This is the lower half of a sealed amplifier box in a wafer measuring machine. Datum: middle of the underside, x across, y along, z up; mm. "Twice" means also turned half round.

- Machine: M6 cap screws through (−16, −32), twice; heads 10 mm across.
- Flat lid: M2.5 screws at (16.8, −32.8) and (−16.8, −24), each twice. It is cut away round the M6 heads. A 1.2 mm round cord seals it.
- Board: 32.8 × 55.2 × 1.6, lacking 8.7 mm squares at the M6 corners. M2 screws at (−12.7, −15.6) and (4.7, 24.6). Wiring needs 4 mm below it, trimmers 10 mm above.
- Front wall (−y), z 10.5: receptacle tail M10 × 0.75, 5.5 long, flats 9.2 apart; 2 mm nut inside. It must not turn.
- Rear wall, z 10.5: M8 × 1 cable gland.
- Room: 45 × 80 × 21. Mass: 70 g at most.
- Filtered air, alcohol wiping, no shed particles.
- 300 a year.

The mass limit points to aluminium: about 20 cm³ of 6061 weighs 55 g. I mill it from solid and nickel plate it, with the threads masked, so that it wipes clean.

The body is 40 × 72 × 19 mm. The end walls are 3.5 mm, because the receptacle's 5.5 mm tail must also carry a 2 mm nut. Its hole is a 10.2 mm circle with flats 9.3 mm apart, which stops the receptacle from turning.

The floor is 2 mm thick. Ledges at 6.5 mm carry the board and leave 4.5 mm below it for wires and 10.9 mm above it.

A straight seal loop clear of the M6 heads would leave too short a cavity for the board, so the groove winds round them. At 1.5 × 0.9 mm it squeezes the cord by a quarter. The price is narrow lands, 0.75 mm between groove and cavity. The cavity's corners are rounded for the cutter.

The part in CadQuery (millimetres):

```python
"""Case."""

import math

import cadquery as cq

CASE_W, CASE_L, CASE_H, CASE_R = 40, 72, 19, 2
EDGE = 0.2  # broken edges
CASE_HOLE_D = 6.4  # ISO 273 fine, for ISO 4762 M6
CASE_HOLE = (-16, -32)
LID_SCREW_FRONT, LID_SCREW_BACK = (16.8, -32.8), (-16.8, -24)  # in a corner, and behind a mounting hole
SEAL_PATH = [(-18.5, -21), (-13.7, -21), (-13.7, -26.2), (-9.8, -26.2), (-9.8, -34), (13.7, -34), (13.7, -29.7), (18.5, -29.7)]
SEAL_R = 1.8
GROOVE_W, GROOVE_DEPTH = 1.5, 0.9  # squeezes the cord by a quarter
RIM = 1.5  # from the middle of the groove to the cavity
CAVITY_R, CAVITY_NOSE_R = 2.2, 1.4
FLOOR_Z, LEDGE_Z = 2, 6.5  # the plug and the service loops lie between floor and board
FRONT_LEDGE_Y, REAR_LEDGE_X = -12.5, 2  # under the board's screws
SIDE_LEDGE_X, SIDE_LEDGE_Y = 13.3, -20.5  # under its trimmers
PORT_Z = 10.5
GLAND_THREAD = 8
PORT_D, PORT_FLATS, PORT_R = 10.2, 9.3, 1.6  # its two flats keep the receptacle from turning
LID_THREAD, LID_TAP_DEPTH, LID_DRILL_DEPTH = 2.5, 7, 8
LID_SINK_D = 3.3
BOARD_THREAD, BOARD_TAP_DEPTH, BOARD_DRILL_DEPTH = 2, 4.6, 5.2  # cut with a bottoming tap
BOARD_SCREWS = [(-12.7, -15.6), (4.7, 24.6)]
PITCH = {2: 0.4, 2.5: 0.45, 3: 0.5}  # ISO coarse threads


def both_ends(points):
    """The points, and the same turned half round the case's middle."""
    return [*points, *((-x, -y) for x, y in points)]


CASE_HOLES = both_ends([CASE_HOLE])
LID_SCREWS = both_ends([LID_SCREW_FRONT, LID_SCREW_BACK])
CAVITY_PATH = [(x + (RIM if x < 0 else -RIM), y + RIM) for x, y in SEAL_PATH]
END_WALL = CASE_L / 2 + min(y for _, y in CAVITY_PATH)


def rounded(corners, left_r, right_r):
    """An anticlockwise outline, with one radius where it turns left and another where it turns right."""
    points = [cq.Vector(*c) for c in corners]
    turns = [(b - a).cross(c - b).z for a, b, c in zip(points[-1:] + points, points, points[1:] + points[:1])]
    outline = cq.Face.makeFromWires(cq.Wire.makePolygon(points, close=True))
    for point, turn in zip(points, turns):
        corner = min(outline.Vertices(), key=lambda v: (v.Center() - point).Length)
        outline = outline.fillet2D(left_r if turn > 0 else right_r, [corner])
    return cq.Workplane("XY").add(outline.outerWire()).toPending()


def seal_line():
    return rounded(both_ends(SEAL_PATH), SEAL_R, SEAL_R)


def cavity():
    return rounded(both_ends(CAVITY_PATH), CAVITY_R, CAVITY_NOSE_R)


def cavity_floor():
    """The cavity less the board's ledges."""
    front, rear = CAVITY_PATH, both_ends(CAVITY_PATH)[len(CAVITY_PATH):]
    front_ledge = [(front[0][0], FRONT_LEDGE_Y), (front[4][0], FRONT_LEDGE_Y)]
    side_ledge = [(front[-1][0], SIDE_LEDGE_Y), (SIDE_LEDGE_X, SIDE_LEDGE_Y), (SIDE_LEDGE_X, rear[0][1])]
    rear_ledge = [(REAR_LEDGE_X, rear[0][1]), (REAR_LEDGE_X, rear[4][1])]
    return rounded(front_ledge + front[4:] + side_ledge + rear_ledge + rear[5:], CAVITY_R, CAVITY_NOSE_R)


def port():
    """The receptacle's hole, from the inside of the wall outwards."""
    r, y = PORT_D / 2, PORT_FLATS / 2
    x = math.sqrt(r**2 - y**2)
    return (
        cq.Workplane("XZ", origin=(0, END_WALL - CASE_L / 2, PORT_Z))
        .moveTo(-x, -y)
        .lineTo(x, -y)
        .threePointArc((r, 0), (x, y))
        .lineTo(-x, y)
        .threePointArc((-r, 0), (-x, -y))
        .close()
        .extrude(END_WALL)
        .edges("|Y")
        .fillet(PORT_R)
    )


def turned(*profile):
    """A solid of (radius, z) points turned about z."""
    return cq.Workplane("XZ").polyline(profile).close().revolve(360, (0, 0), (0, 1))


def tapped_hole(d, tapped, deep):
    """The room of a blind tapped hole under z = 0, with the drill's point."""
    core = (d - PITCH[d]) / 2
    return turned((0, 0), (d / 2, 0), (d / 2, -tapped), (core, -tapped), (core, -deep), (0, -deep - 0.6 * core))


case = (
    cq.Workplane("XY")
    .box(CASE_W, CASE_L, CASE_H, centered=(True, True, False))
    .edges("|Z")
    .fillet(CASE_R)
    .faces(">Z")
    .workplane(origin=(0, 0, 0))
    .pushPoints(CASE_HOLES)
    .hole(CASE_HOLE_D)
    .faces("|Z")
    .edges()
    .chamfer(EDGE)
)
case = case.cut(cavity().extrude(CASE_H).translate((0, 0, LEDGE_Z)))
case = case.cut(cavity_floor().extrude(CASE_H).translate((0, 0, FLOOR_Z)))

groove = (
    seal_line()
    .offset2D(GROOVE_W / 2)
    .extrude(GROOVE_DEPTH)
    .cut(seal_line().offset2D(-GROOVE_W / 2).extrude(GROOVE_DEPTH))
)
case = case.cut(groove.translate((0, 0, CASE_H - GROOVE_DEPTH)))

for z, places, d, tapped, deep in [
    (CASE_H, LID_SCREWS, LID_THREAD, LID_TAP_DEPTH, LID_DRILL_DEPTH),
    (LEDGE_Z, BOARD_SCREWS, BOARD_THREAD, BOARD_TAP_DEPTH, BOARD_DRILL_DEPTH),
]:
    for x, y in places:
        case = case.cut(tapped_hole(d, tapped, deep).translate((x, y, z)))
case = (
    case.copyWorkplane(cq.Workplane("XY", origin=(0, 0, CASE_H)))
    .pushPoints(LID_SCREWS)
    .cskHole(LID_THREAD, LID_SINK_D, 90, depth=1)
)

case = case.cut(port())
gland = cq.Workplane("XZ", origin=(0, CASE_L / 2, PORT_Z)).circle(GLAND_THREAD / 2).extrude(END_WALL)
case = case.cut(gland)

result = case
```
